Ten times a year we need a slider that takes one 6 mm steel ball from the foot of a gravity track and carries it 50 mm to a press line, where a 5.98 mm pin passes crosswise through the ball's seat, 14 mm above the slideway, and pushes the ball out; meanwhile the slider must hold back the queue. It runs in a slot 8.1 mm wide and 17.3 mm high, open above from 64 mm behind the press line, where a cover leaves 41 mm of height, and at the press line a stop screw meets it 14 mm ahead of the seat. An air cylinder drives it with 176 N through the head of an M8 bolt (13 mm across flats, 5.3 mm high), 26 mm above the slideway, with the head's front 75.5 mm behind the seat.

Balls and pin rub the same edges on every cycle, so the slider is O1 tool steel, milled from flat stock, hardened round the notch and ground on its sides. It is 8 mm thick and 17.2 mm high, which leaves 0.1 mm of play each way.

The ball sits in a U-notch 6.3 mm wide, so the pin has 0.16 mm below it and on both sides. The ball's top lies 0.35 mm below the top edge, and the next ball dips into the notch by that much. A 30° ramp, 1.5 mm deep, lifts it out as the slider leaves, and the flat edge behind then carries the queue.

A lug rises 68 mm behind the notch, clear of the roof, to 39 mm. Its T-slot takes the bolt's head, with a 9.5 mm neck that gives the shank 0.75 mm each side. The lug's front wall is 7.5 mm thick; 176 N at 9 mm above its root gives 21 MPa.

The part in OpenSCAD (millimetres):

```openscad
/*
Shuttle. Built lying down, its notch at x = 0; y is height, with the slideway at y = 36. Its top edge holds back the queue while the notch is away.
*/

$fn = 96;

RAM_Z = 50;
BASE_Z = 17;
BASE_T = 19;
DECK = BASE_Z + BASE_T;
JOINT_SLOT = 5.5;
JOINT_LIP = 4;
JOINT_NECK = 9.5;
SHUTTLE_T = 8;
SHUTTLE_H = 17.2;
SHUTTLE_NOSE = 14;
SHUTTLE_LUG = [68, 85];
SHUTTLE_ROD_Z = 62;
LUG_TOP = 75;
LUG_SLOT = 18;
NOTCH_W = 6.3;
LUG_WALL = SHUTTLE_LUG[1] - JOINT_LIP - JOINT_SLOT;
// lifts the next ball out of the notch
RAMP_DEEP = 1.5;
RAMP_ANGLE = 30;

// A milled pocket, with the cutter's radius in its corners.
module pocket(xs, ys, r) {
    translate([xs[0] + r, ys[0] + r])
        offset(r = r)
            square([xs[1] - xs[0] - 2 * r, ys[1] - ys[0] - 2 * r]);
}

function around(centre, size) = [centre - size / 2, centre + size / 2];

WINDOW_R = 1.6;
LUG_POCKETS = [
    [[LUG_WALL, LUG_WALL + JOINT_SLOT], around(SHUTTLE_ROD_Z, LUG_SLOT)],
    [[LUG_WALL + 1, SHUTTLE_LUG[1] + JOINT_LIP], around(SHUTTLE_ROD_Z, JOINT_NECK)]
];

module shuttle_side() {
    lug0 = SHUTTLE_LUG[0];
    lug1 = SHUTTLE_LUG[1];
    top = DECK + SHUTTLE_H;
    ramp_run = RAMP_DEEP / tan(RAMP_ANGLE);

    difference() {
        // inner corner at the foot of the lug rounded to 3
        offset(r = -3) offset(delta = 3)
            polygon([
                [-SHUTTLE_NOSE, DECK], [lug1, DECK], [lug1, LUG_TOP],
                [lug0, LUG_TOP], [lug0, top], [-SHUTTLE_NOSE, top]
            ]);

        // notch, open at the top
        hull()
            for (y = [RAM_Z, RAM_Z + NOTCH_W])
                translate([0, y]) circle(d = NOTCH_W);

        // ramp, running out of the notch to the top edge
        translate([NOTCH_W / 2, top])
            polygon([
                [-1, 1], [-1, -RAMP_DEEP], [0, -RAMP_DEEP],
                [ramp_run, 0], [ramp_run, 1]
            ]);
    }
}

linear_extrude(SHUTTLE_T)
    difference() {
        shuttle_side();
        for (room = LUG_POCKETS)
            pocket(room[0], room[1], WINDOW_R);
    }
```
